The shaft carries lift from a slider, through a bellows, to a pin socket in a vacuum chamber. Datum: the chamber's sealing face, with the shaft at the bottom of its 25 mm travel.

- Pin socket: M3 stud, 4 mm long, shoulder at 6 mm.
- Guide bush: 5.0 mm bore from 9 to 12.5 mm.
- Bellows: 13 mm outside, 6 mm inside, 0.05 mm foil, welded on at 63 mm.
- Slider: front face at 64.5 mm, with a bore 4.0 mm across and 7 mm deep. A locking screw with a 2 mm dog enters 4 mm behind that face.
- The slider can't turn, and the welds leave the shaft at any angle. The bellows must not be twisted, either then or when the socket is tightened.
- Everything passes through a 14 mm bore.
- 44 N push, 9 N pull; etch gas.
- Make 1,500 a year.

One piece of 316 stainless does it: weldable to the foil and safe in the gas. It is turned between collet and centre, then ground to 4.94 mm where it runs in the bush.

The collar is 13 mm across to match the bellows, but only its first 0.5 mm. Behind that it drops to 11 mm, so the weld lip is thin enough to melt evenly. The slider pushes on the collar's rear face, so the 44 N never reaches the locking screw.

The 3.97 mm spigot has a groove all round, 2.1 mm wide and 3.2 mm across at its floor. The dog can therefore lock at whatever angle the shaft has. Even there, 44 N would give only 5.5 MPa.

At the tip is an M3 hole and a pair of flats 4.5 mm across. A spanner on them holds the shaft while the socket is tightened, which keeps that torque off the bellows. They are 3 mm long, so at the bottom of the travel they end just where the bush's running bore begins.

The part in CadQuery (millimetres):

```python
"""Output shaft. The spigot's groove runs all round, so the slider locks on at whatever angle the welds left the shaft.

z = 0 is the shaft's tip, which lies 6 mm behind the chamber's sealing face at the bottom of the travel; +Z points to the slider.
"""

from math import radians, tan
import cadquery as cq

OFF_STOP = 2.5  # the slider stands this far ahead of its rear stop
EDGE = 0.3
PITCH = {1.6: 0.35, 2: 0.4, 3: 0.5, 9: 0.75}
BOSS_T = 6
STEP_T = 3
PLATE_T = 3
COLLAR_L = 6.5
FLANGE_T = BOSS_T + STEP_T + PLATE_T
FLANGE_L = FLANGE_T + COLLAR_L
TUBE_SEEN = 51
SPIGOT_L = 6
SNUG = 0.03
RUN = 0.06
DOG_D = 2
NECK_L = 7
SQUARE_L = 9
BLOCK_L = NECK_L + SQUARE_L
TUBE_L = SPIGOT_L + TUBE_SEEN + BLOCK_L
SHAFT_D, SHAFT_SPIGOT_D, SHAFT_SPIGOT_L, SHAFT_GROOVE_D, COLLAR_T = 5, 4, 6.5, 3.2, 1.5
BELLOWS_D = 13
BELLOWS_LONGEST = 50
WELD_LIP = 0.5
RELIEF_D = 11
END_RING_L = 13
END_PLAY = 0.1
SLIDER_LOCK_AT = 4
FUNNEL = 0.6
SOCKET_L = 6.5
SOCKET_OUT = 3
FLATS, FLATS_L = 4.5, 3  # on the socket's nose and on the shaft's tip: a second spanner keeps the torque off the bellows
TUBE_X = -TUBE_L
FLANGE_X = TUBE_X + SPIGOT_L - FLANGE_L
BELLOWS_X = FLANGE_X + END_RING_L
BELLOWS_L = BELLOWS_LONGEST - OFF_STOP
SOCKET_X = FLANGE_X - SOCKET_OUT
SHAFT_X = SOCKET_X + SOCKET_L
STEM_L = BELLOWS_X + BELLOWS_L - SHAFT_X
SHAFT_GROOVE_W = DOG_D + END_PLAY
SHAFT_TAP_DEEP = 6.5


def half_section(points):
    """The half section of a turned piece, from (diameter, z) corners."""
    return cq.Workplane("XZ").polyline([(d / 2, z) for d, z in points]).close()


def tap_hole(d, deep):
    """A blind tapped hole down from z = 0: the thread, then the tap drill with its point."""
    core, thread = d - PITCH[d], deep - 1.5 * PITCH[d]
    return half_section(
        [(0, 0), (d, 0), (d, -thread), (core, -thread), (core, -deep), (0, -deep - core / 2 * tan(radians(20)))]
    ).revolve(360, (0, 0, 0), (0, 1, 0))


d, spigot = SHAFT_D - RUN, SHAFT_SPIGOT_D - SNUG
shaft = (
    cq.Workplane("XY")
    .circle(d / 2).extrude(STEM_L)
    .faces("<Z").edges().chamfer(EDGE)
    .faces(">Z").workplane().circle(BELLOWS_D / 2).extrude(WELD_LIP)
    .faces(">Z").workplane().circle(RELIEF_D / 2).extrude(COLLAR_T - WELD_LIP)
    .faces(">Z").workplane().circle(spigot / 2).extrude(SHAFT_SPIGOT_L)
    .faces(">Z").edges().chamfer(FUNNEL)
)
groove = (
    cq.Workplane("XY")
    .workplane(offset=STEM_L + COLLAR_T + SLIDER_LOCK_AT)
    .circle(SHAFT_SPIGOT_D)
    .circle(SHAFT_GROOVE_D / 2)
    .extrude(SHAFT_GROOVE_W / 2, both=True)
)
flats = (
    cq.Workplane("XY")
    .rarray(FLATS + SHAFT_D, 1, 2, 1)
    .rect(SHAFT_D, SHAFT_D)
    .extrude(FLATS_L)
)

result = (
    shaft.cut(groove)
    .cut(tap_hole(3, SHAFT_TAP_DEEP).rotate((0, 0, 0), (1, 0, 0), 180))
    .cut(flats)
)
```
